A robot for classrooms needs a rim that looks like an off-road car's. Use the tyre's middle plane as datum.

The tyre is glued on by two beads, each 3 mm wide, with their outer sides 25.6 mm apart. Their bore is 45.4 mm relaxed and should be slightly stretched. A sponge ring lies round the rim between them. The drive comes through a 12 mm hexagon, 5.5 mm long, whose end face stands 1.5 mm inboard of the datum. One M3 x 10 pan-head screw, head 5.6 mm across, holds the wheel and must go at least 6 mm into the hexagon's end.

The wheel carries 12 N, at times 18 N, with up to 10 N sideways at the floor, and 0.49 N m at most. Inboard, the nearest fixed part is 19 mm from the datum. Expect gravel and knocks. The plant needs 30,000 a year.

ABS is tough enough for knocks, takes paint well, and at 30,000 a year a mould is the cheapest way to get spokes.

The rim is 48.6 mm across and 28 mm wide. Its bead seats are 46 mm, so they stretch the beads by 0.6 mm. A flange of 1.2 mm outside and a low rib inside keep each bead in place. These grooves can't be drawn along the axis, so two slides form them.

Twelve cranked spokes, wider toward the barrel, join it to an 18 mm hub. Cavity and core meet along the spokes' backs, and the barrel's bore has 1° of draft.

The hub's socket is 5 mm deep and 12.2 mm across flats. Between it and the screw's recess stands a 3.5 mm floor, which leaves 6.5 mm of an M3 x 10 for the thread. The sprue stands on the hub and is drilled out as the screw's hole. Six small pockets imitate wheel nuts.

The part in CadQuery (millimetres):

```python
"""Rim, with Z outward from its outer face; the tyre's middle plane lies at Z = -14."""

from math import cos, radians, tan
import cadquery as cq

M3_CLEAR = 3.4
EDGE = 0.3  # chamfer round the socket's mouth
HEX_AF = 12
RIM_D, RIM_W, RIM_SEAT_D, RIM_BORE = 48.6, 28, 46, 43
RIM_FLANGE, RIM_EDGE_R, BEAD_W = 1.2, 0.6, 3
SPOKES, SPOKE_ROOT, SPOKE_TIP, SPOKE_KNEE_R = 12, 1.7, 3.6, 4
SPOKE_FRONT = [(8, -9.4), (15, -3.6), (22, -2.2)]  # radius and depth
SPOKE_BACK = [(8, -14.5), (16.5, -8.2), (22, -7.5)]
HUB_D, HUB_FACE, HUB_RECESS_D, HUB_RECESS, HUB_SEAT, SOCKET_L = 18, -9, 6.6, -12, -15.5, 5
LUGS, LUG_CIRCLE, LUG_POCKET_D, LUG_POCKET, LUG_D = 6, 12.2, 3.6, 3, 1.6
DRAFT = 1

lip, seat, bore, lean = RIM_D / 2, RIM_SEAT_D / 2, RIM_BORE / 2, tan(radians(DRAFT))
waist, rib = SPOKE_BACK[-1][1], RIM_FLANGE + BEAD_W
bead_seat = [(lip, 0), (lip, RIM_FLANGE - 0.1), (seat, RIM_FLANGE), (seat, rib), (lip - 0.3, rib + 0.2), (lip - 0.3, rib + 1), (seat, rib + 1.5)]

root, tip = SPOKE_BACK[0][0], SPOKE_BACK[-1][0]
crank = (
    cq.Sketch()
    .polygon([*SPOKE_BACK, *SPOKE_FRONT[::-1], SPOKE_BACK[0]])
    .vertices("not(<X or >X)")
    .fillet(SPOKE_KNEE_R)
)
spoke = (
    cq.Workplane("XY", origin=(0, 0, SPOKE_BACK[0][1]))
    .polyline([(root - 1, -SPOKE_ROOT / 2), (tip + 1, -SPOKE_TIP / 2), (tip + 1, SPOKE_TIP / 2), (root - 1, SPOKE_ROOT / 2)])
    .close()
    .extrude(-SPOKE_BACK[0][1], taper=DRAFT)
    .intersect(cq.Workplane("XZ").placeSketch(crank).revolve(360, (0, 0, 0), (0, 1, 0)))
)

barrel = (
    cq.Sketch()
    .polygon([(bore, waist), (bore + (RIM_W + waist) * lean, -RIM_W), *[(r, z - RIM_W) for r, z in bead_seat],
              *[(r, -z) for r, z in bead_seat[::-1]], (bore + 0.9, 0), (bore + 0.7, -1.2), (bore + 0.1, -1.5), (bore, waist)])
    .vertices(">Y")
    .fillet(RIM_EDGE_R)
)
rim = cq.Workplane("XZ").placeSketch(barrel).revolve(360, (0, 0, 0), (0, 1, 0))

back = HUB_SEAT - SOCKET_L
hub = (
    cq.Workplane("XZ")
    .polyline([(0, back), (HUB_D / 2 - 0.2, back), (HUB_D / 2, SPOKE_BACK[0][1] + 0.7), (HUB_D / 2 - 0.1, HUB_FACE), (HUB_RECESS_D / 2 + 0.1, HUB_FACE),
               (HUB_RECESS_D / 2, HUB_RECESS), (0, HUB_RECESS)])
    .close()
    .revolve(360, (0, 0, 0), (0, 1, 0))
)
rim = rim.union(hub)
for i in range(SPOKES):
    rim = rim.union(spoke.rotate((0, 0, 0), (0, 0, 1), i * 360 / SPOKES))

# mock wheel nuts in their pockets
lug_pockets = (
    cq.Workplane("XY", origin=(0, 0, HUB_FACE - LUG_POCKET))
    .polarArray(LUG_CIRCLE / 2, 180 / SPOKES, 360, LUGS)
    .circle(LUG_POCKET_D / 2)
    .circle(LUG_D / 2)
    .extrude(LUG_POCKET)
)
# socket for the 12 mm hexagon, widening towards its mouth
mouth_af = HEX_AF + 0.2 + 2 * SOCKET_L * tan(radians(DRAFT / 2))
socket = (
    cq.Workplane("XY", origin=(0, 0, back))
    .polygon(6, mouth_af / cos(radians(30)))
    .extrude(SOCKET_L, taper=DRAFT / 2)
)
rim = (
    rim.cut(lug_pockets)
    .cut(socket)
    .edges("%LINE")
    .edges(cq.selectors.BoxSelector((-HUB_D, -HUB_D, back - 0.01), (HUB_D, HUB_D, back + 0.01)))
    .chamfer(EDGE)
    .cut(cq.Workplane("XY").circle(M3_CLEAR / 2).extrude(-RIM_W))
)

result = rim
```
